A folding drone arm is held open by an over-centre handle. This link passes the handle's pull to the arm, and its length sets how tight the latch is.

- It joins two round cross pins of 14 mm, whose centres are 75 mm apart. Each is tapped right through: M6 × 1 in the arm's pin, M6 × 0.75 in the handle's.
- Measured from the handle pin's centre, the handle reaches 15 mm along the link, with a slot only 7.6 mm wide there. The arm's eye reaches 14 mm from its own pin.
- Steady pull 4.5 kN, up to 5.7 kN in gusts.
- The pull must be set finely with both pins in place, using an ordinary spanner.
- Wet with fertiliser; 80,000 a year.

Both pins have right-hand threads, so turning the link screws it into one pin and out of the other. The pins approach by only the difference in pitch, 1.0 - 0.75 = 0.25 mm a turn. That is fine enough to set 4.5 kN by hand.

I make it from 304, cold-formed: both ends are extruded, the hexagon is trimmed, and the threads are rolled. Cold work lifts the yield to about 450 MPa. At 5.7 kN the coarse thread, with 20.1 mm² of stress area, sees 284 MPa.

The stud is 82 mm long, so each end has 10.5 mm of thread in its pin and doesn't stick out behind. A hexagon of 7 mm across flats fills the middle 38 mm. It stops 18.5 mm from each pin's centre, clear of the handle and the eye, so it can turn freely under the spanner.

The model, in build123d:

```python
"""Latch stud."""

import math
from build123d import *

LATCH_LINK = 75


def sin(a):
    return math.sin(math.radians(a))


def cos(a):
    return math.cos(math.radians(a))


def polar(r, a):
    return r * cos(a), r * sin(a)


def outline(points, r=0):
    """A sketch through points, its corners rounded by r."""
    area = sum(a[0] * b[1] - a[1] * b[0] for a, b in zip(points, [*points[1:], points[0]]))
    with BuildSketch() as sketch:
        Polygon(*(points if area > 0 else points[::-1]), align=None)
        if r:
            fillet(sketch.vertices(), r)
    return sketch.face()


def pad(points, z0, z1, draft=0.0, r=0, at=Plane.XY):
    """The outline extruded from z0 to z1, narrowing by the draft."""
    face = outline([(x, y if z1 > z0 else -y) for x, y in points], r)
    solid = extrude(face, abs(z1 - z0), taper=draft, mode=Mode.PRIVATE).solid()
    return solid.moved(at.location * Pos(0, 0, z0) * Rot(0 if z1 > z0 else 180, 0, 0))


def hexagon(flats):
    return [polar(flats / 2 / cos(30), 60 * k) for k in range(6)]


LATCH_STUD_END, LATCH_HEX_END, LATCH_FLATS = LATCH_LINK / 2 + 3.5, 19, 7

with BuildPart() as stud:
    Cylinder(3, 2 * LATCH_STUD_END)
    add(pad(hexagon(LATCH_FLATS), -LATCH_HEX_END, LATCH_HEX_END))

result = stud.part
```
